- Insulates the two long outer walls of a heated metal tub that is kept at 37 °C.
- Datum: middle of a wall, at the height of the tub's inside floor.
- The wall is 142 mm long. A rim juts out above it, with its underside at 35.5 mm.
- The end walls have 5 mm insulation of their own, whose edges should be covered.
- On one of the two walls a fan lead leaves at the middle of its length, at 19 mm height, through a grommet 7.4 mm across.
- The whole tub has 30 W of heating; one wall should lose under 1 W at 15 K difference.
- No load; moist air.
- Two in each machine: 2,000 a year.

With 5 mm of closed-cell polyethylene foam, about 0.04 W/mK, the loss is 0.04 x 0.0046 x 15 / 0.005 = 0.55 W a wall. Closed cells also keep moisture out.

The pad is 152 mm long, the wall plus 5 mm at each end, so it laps over the edges of the end insulation and closes the corners. It is 30 mm high and sits from 1 to 31 mm, which leaves 4.5 mm below the rim, so it can be stuck on without catching there.

A 9 mm hole, 3 mm above the pad's middle, goes round the grommet with 0.8 mm to spare. Only one wall has a lead, but both pads get the hole. One steel-rule die then cuts all of them, and nobody can fit the wrong one. The spare hole exposes only 64 mm² of wall.

The model, in OpenSCAD:

```openscad
// Long pad, drawn lying on the face that is stuck to the wall. y points up the wall; the origin is the pad's middle, 16 mm above the tub's inside floor.

$fn = 96;
eps = 0.01;

LINER_T = 1.52;
LINER_L = 139;
FOAM_T = 5;
GROMMET_D = 5;
GROMMET_Z = 19;
PAD_H = 30;
PAD_Z = 16;

module wall_pad(length) {
    linear_extrude(FOAM_T)
        offset(r = 1)
            square([length - 2, PAD_H - 2], center = true);
}

difference() {
    wall_pad(LINER_L + 2 * LINER_T + 2 * FOAM_T);
    translate([0, GROMMET_Z - PAD_Z, -eps])
        cylinder(d = GROMMET_D + 4, h = FOAM_T + 2 * eps);
}
```
